One shelf design serves two levels of an instrument frame. The lower carries an oil reservoir, about 3 kg when full. The upper carries electronics and a distance sensor that looks down. Origin on the frame's axis, mm.

- Four pillars with M5 studs, on radius 63 at 45, 135, 225 and 315 degrees.
- A hull ring of 137 bore slides down over the frame.
- Four M4 screws at x = ±30, y = ±14 hold what stands on either shelf.
- Under the reservoir, hose fittings with 13 mm hexagons sit at (0, 0) and (24, 0), and a filling coupling with a 14 mm hexagon at (0, 26). The sensor looks down at (0, 26).
- Cable bundles pass at radius 62, at 90 and 270 degrees, in clip-in liners for a notch 34 wide in 4 mm plate.

Dry air. 120 a year.

Three kilograms on four pillars is a light load, and the cable liners already ask for 4 mm plate. So the shelf is a flat disc of 5052 sheet, laser-cut, with no bends and no threads.

It is 136 across and passes the 137 ring with 0.5 mm all round. The pillar holes of 5.5 leave a rim of about 2.2 mm, which is enough because they only locate studs.

The central opening is 20 and the other two are 18. They clear the hexagons' corners, which measure 15 to 16 mm. The narrowest web between them is 5 mm. On the upper shelf the opening at (0, 26) becomes the sensor's window, so one cutting file serves both levels.

The two notches begin at radius 58 and are open to the rim, so finished cable bundles are laid in from the side.

CAD program (build123d, mm):

```python
"""Shelf."""

import math
from build123d import *

CUT = Mode.SUBTRACT
CLEAR = {2.5: 2.9, 3: 3.4, 4: 4.5, 5: 5.5, 6: 6.6}
RING_BORE_R = 68.5
PILLAR_R = 63
PILLAR_AZ = (45, 135, 225, 315)
PLATE_T = 4
SHELF_R = RING_BORE_R - 0.5
NOTCH_W = 34
NOTCH_CORNER = 4.5
SHELF_NOTCH_R = 58
SHELF_SCREW_X, SHELF_SCREW_Y = 30, 14
EYELET_Y, EYELET_D = 26, 18  # the fill coupling passes the lower shelf here, and the level sensor looks through the upper
RETURN_X = 24


def polar(az, r, z=0):
    return Vector(r * math.cos(math.radians(az)), r * math.sin(math.radians(az)), z)


SHELF_SCREWS = [Vector(x * SHELF_SCREW_X, y * SHELF_SCREW_Y) for y in (-1, 1) for x in (-1, 1)]
HEAD_PORTS = [Vector(), Vector(RETURN_X, 0), Vector(0, EYELET_Y)]  # suction, return and filling
PILLAR_HOLES = [polar(az, PILLAR_R) for az in PILLAR_AZ]


def frame_disc(radius):
    with BuildSketch() as disc:
        Circle(radius)
        with Locations(PILLAR_HOLES):
            Circle(CLEAR[5] / 2, mode=CUT)
    return disc.sketch


with BuildPart() as shelf:
    extrude(frame_disc(SHELF_R), PLATE_T)
    with BuildSketch():
        Circle(10)
        with Locations(SHELF_SCREWS):
            Circle(CLEAR[4] / 2)
        with Locations(HEAD_PORTS[1:]):
            Circle(EYELET_D / 2)
        with PolarLocations(SHELF_NOTCH_R + NOTCH_W / 2, 2, start_angle=90):
            RectangleRounded(NOTCH_W, NOTCH_W, NOTCH_CORNER)
    extrude(amount=PLATE_T, mode=CUT)

result = shelf.part
```
